We need a hand-opened lid over the cuvette well of an optical reader. It must keep room light out, stay shut or open without a catch, and lift with under 5 N.

It lies on a console sloping 20 degrees. Use x across, s up the slope and h above its face, in mm. The lid's seat is at h −1.5, the floor of a recess that begins at s 11 and ends at x 116. The console's wall is 4 mm thick, with its underside at h −4. The well opening is cut vertically through it, not square to the slope: it spans x 39 to 101, and s 26 to 101 at the seat but 25.5 to 100 at the underside. To the left, a keypad surround ends at x 23; its arched top, radius 220 with its crest at s 69, h 8, should carry on across the lid.

Fixed hinge eyes, bored 3.3, end at x 39.5 and begin at x 100, on an axis at s 122, h 2.8. Their tops are rounded to about 4 mm round this axis, and their fronts slope out to s 116 at the seat. The pins are 3 x 20. The console's ridge is at s 136, rounded to a 5 mm radius, and the open lid may rest there. A reed sensor under the wall at x 115, s 50 must detect a 5 x 2 magnet when the lid is shut. Yearly need: 600.

Gravity can do the work of a catch if the lid swings past upright, so I let it open 190 degrees and lie on the ridge. It is moulded in ABS with a 2.5 mm skin under the required arch.

A skirt, 58 mm wide and from s 30 to 98, drops to h −6. That is 2 mm below the console's wall, so light has to turn a corner, and about 2 mm remains free at each side of the opening.

Two knuckles sit between the fixed eyes with 0.3 mm side gaps. Their 2.95 mm holes grip the pins, which turn in the 3.3 mm eyes. Side slides form these holes.

Ten short ribs stiffen the skin near the hinge. They are 1.4 mm thick, a little over half the skin, to limit sink marks. A 31 mm tab at the front is hollow below for a fingertip. The magnet sits in a boss at x 107, s 50, beside the sensor.

The part in CadQuery (millimetres):

```python
"""Cuvette lid."""

from math import radians, tan

import cadquery as cq


def row(middle, pitch, count): return [middle + pitch * (i - (count - 1) / 2) for i in range(count)]


def grown(box, by): return box[0] - by, box[1] + by, box[2] - by, box[3] + by


DRAFT = 2
HALF_WIDTH = 290
ARCH_FRONT, ARCH_BACK, ARCH_R, ARCH_H, SKIN, SEAT = 12, 126, 220, 8, 2.5, -1.5
ARCH_MID = (ARCH_FRONT + ARCH_BACK) / 2
LID_LEFT = 24
LID_RIGHT = 115.5
HINGE_S, HINGE_H, KNUCKLE_R, KNUCKLE_W, HINGE_GAP, HINGE_PIN = 122, 2.8, 4, 15.5, 0.3, (3, 20)
TAB_W, TAB_H, TAB_BACK, TAB_DEPTH = 31, 5.8, 37, 7
LID_HEEL = 10
LID_RIBS = (8, 10)
LID_MID, LID_NOTCH = (LID_LEFT + LID_RIGHT) / 2, 5.1
LID_KNUCKLES = [(LID_LEFT + KNUCKLE_W + HINGE_GAP, LID_LEFT + 2 * KNUCKLE_W), (LID_RIGHT - 2 * KNUCKLE_W, LID_RIGHT - KNUCKLE_W - HINGE_GAP)]
PIN_ENDS = [LID_LEFT + 9, LID_RIGHT - 9 - HINGE_PIN[1]]
LID_PIN_D = HINGE_PIN[0] - 0.05
LID_PIN_ENDS = (PIN_ENDS[0] + HINGE_PIN[1] + 0.3, PIN_ENDS[1] - 0.3)
SKIRT = (58, 30, 98, -6)  # light trap: width, from, to, lower edge
MAGNET = (5, 2)
LID_MAGNET_AT = (107, 50, -1)


def block(x0, x1, y0, y1, z0, z1, r=0, taper=0):
    """A rectangle drawn at z0 and extruded to z1."""
    def outline(by=0):
        plan = cq.Sketch().rect(x1 - x0 + 2 * by, y1 - y0 + 2 * by)
        return plan.vertices().fillet(r + by) if r else plan

    height = z1 - z0
    base = cq.Workplane("XY", origin=((x0 + x1) / 2, (y0 + y1) / 2, z0))
    if taper < 0:  # widening upwards; square corners stay square
        top = outline(height * tan(radians(-taper))).moved(cq.Location(cq.Vector(0, 0, height)))
        return base.placeSketch(outline(), top).loft()
    return base.placeSketch(outline()).extrude(height, taper=taper)


def pin_hole(x0, x1, d):
    return cq.Workplane("YZ", origin=(x0, 0, 0)).moveTo(HINGE_S, HINGE_H).circle(d / 2).extrude(x1 - x0)


def arch(sink=0):
    return cq.Workplane("YZ").moveTo(ARCH_MID, ARCH_H - ARCH_R).circle(ARCH_R - sink).extrude(HALF_WIDTH, both=True)


def arched(box, sink=0, taper=DRAFT):
    return block(*box, SEAT, ARCH_H + 1, taper=taper).intersect(arch(sink))


def lid_outside():
    lid = (
        arched((LID_LEFT, LID_RIGHT, ARCH_FRONT, HINGE_S))
        .cut(block(LID_LEFT - 1, LID_KNUCKLES[0][0], HINGE_S - LID_NOTCH, ARCH_BACK, SEAT, ARCH_H))
        .cut(block(LID_KNUCKLES[1][1], LID_RIGHT + 1, HINGE_S - LID_NOTCH, ARCH_BACK, SEAT, ARCH_H))
        .union(block(LID_MID - TAB_W / 2, LID_MID + TAB_W / 2, ARCH_FRONT, TAB_BACK, SEAT, TAB_H, taper=DRAFT))
    )
    for x0, x1 in LID_KNUCKLES:
        lid = lid.union(pin_hole(x0, x1, 2 * KNUCKLE_R))
    return lid


width, s0, s1, low = SKIRT
skirt = (LID_MID - width / 2, LID_MID + width / 2, s0, s1)
trap = block(*skirt, low, ARCH_H, r=4, taper=-0.6).cut(block(*grown(skirt, -1.4), low, ARCH_H, r=2.6, taper=0.6))
for x in row(LID_MID, *LID_RIBS):
    trap = trap.union(
        block(x - 0.7, x + 0.7, s1 - (1 if abs(x - LID_MID) < width / 2 - 4 else 12), HINGE_S - LID_HEEL + 1, SEAT, ARCH_H, taper=-0.6)
    )
x, s, h = LID_MAGNET_AT
magnet_at = cq.Vector(x, s, h)
trap = (
    trap.union(cq.Workplane(obj=cq.Solid.makeCone((MAGNET[0] + 2.8) / 2, (MAGNET[0] + 3.1) / 2, ARCH_H - h, magnet_at)))
    .cut(cq.Workplane("XY", origin=(x, s, h)).circle((MAGNET[0] + 0.1) / 2).extrude(MAGNET[1]))
    .cut(cq.Workplane(obj=cq.Solid.makeCone((MAGNET[0] - 0.6) / 2, (MAGNET[0] - 0.9) / 2, ARCH_H - h, magnet_at)))
    .intersect(arch(SKIN / 2))
)

lid = (
    lid_outside()
    .cut(arched((LID_LEFT + SKIN, LID_RIGHT - SKIN, ARCH_FRONT + TAB_DEPTH, HINGE_S - LID_HEEL), SKIN))
    .cut(block(LID_MID - TAB_W / 2 + SKIN, LID_MID + TAB_W / 2 - SKIN, ARCH_FRONT - 1, s0 - 3, SEAT, TAB_H - 2, taper=DRAFT))
    .union(block(LID_MID - TAB_W / 2 + 1, LID_MID + TAB_W / 2 - 1, ARCH_FRONT + TAB_DEPTH - 0.5, ARCH_FRONT + TAB_DEPTH + 1, SEAT, TAB_H - 1, taper=-1))
    .union(trap)
)
for x0, x1 in ((LID_LEFT - 1, LID_KNUCKLES[0][0]), (LID_KNUCKLES[1][1], LID_RIGHT + 1)):
    lid = lid.cut(
        cq.Workplane("YZ", origin=(x0, 0, 0))
        .polyline([(HINGE_S - LID_NOTCH - 2, SEAT), (HINGE_S, SEAT), (HINGE_S, 2), (HINGE_S - LID_NOTCH, 2)])
        .close()
        .extrude(x1 - x0)
    )
lid = lid.cut(pin_hole(LID_KNUCKLES[0][0], LID_PIN_ENDS[0], LID_PIN_D))
lid = lid.cut(pin_hole(LID_PIN_ENDS[1], LID_KNUCKLES[1][1], LID_PIN_D))

result = lid
```
